Each of a drone's two legs ends in a level runner that stands on the ground. We need 80 runners a year.

- The leg holds the runner at its middle in a plastic tee, 64 mm long with a 16.4 mm bore, bonded. The tee has 3.1 mm rivet holes on its outer side, 23 mm either side of the middle.
- Rubber caps push onto both ends. Their hole is 15.7 mm wide and 24 mm deep, and they add 6 mm to each end. Until the runner bends, only the caps touch the ground; the tee's underside is 1.5 mm higher.
- The aircraft must not tip forward or back on rough grass, so the feet should stand at least 400 mm apart over the caps.
- A 5 g landing puts 260 N on each runner, shared by its caps.
- Direction-finding antennas hang between the legs, so metal is unwelcome. Runners get broken in service and should be cheap to replace.

Carbon would be the strong choice, but it conducts beside the antennas and costs more to replace, so I saw this from phenolic laminate tube. The outside is 16 mm, which leaves room for adhesive in the tee and stretches the caps enough to grip.

I make it 448 mm long, 460 mm over the caps. Length is a trade between footing and strength. In a 5 g landing each cap carries 130 N about 183 mm from the tee's edge. A 1.5 mm wall gives a section modulus of 227 mm³, so the stress is about 105 MPa. That is roughly what this laminate bears: such a landing may break the runner, and I accept that because it is cheap to replace. This is the case on rough ground, where the caps can stand alone. On hard, flat ground the tee comes down too and takes the rest: the drone's standing weight, 26 N on each cap, would already bend the runner by about 3.7 mm at a modulus of 8 GPa.

The two rivet holes go through one wall only, 23 mm from the middle. There they lie inside the tee, away from the highest stress at its edge.

The model, in CadQuery:

```python
"""Skid: the runner's tube, along z from one end, so its middle is at half its length. The rivet holes face +x, the outer side."""

import cadquery as cq

RIVET_HOLE = 3.1
SKID_D, SKID_WALL, SKID_L = 16, 1.5, 460
CAP_END = 6
SKID_RIVET = 23

SKID_TUBE_L = SKID_L - 2 * CAP_END
SKID_RIVETS = [SKID_TUBE_L / 2 + s * SKID_RIVET for s in (-1, 1)]

tube = (
    cq.Workplane("XY")
    .circle(SKID_D / 2)
    .circle(SKID_D / 2 - SKID_WALL)
    .extrude(SKID_TUBE_L)
)

rivet_holes = (
    cq.Workplane("YZ", origin=(SKID_D / 2, 0, 0))
    .pushPoints([(0, z) for z in SKID_RIVETS])
    .circle(RIVET_HOLE / 2)
    .extrude(-2 * SKID_WALL)
)

result = tube.cut(rivet_holes)
```
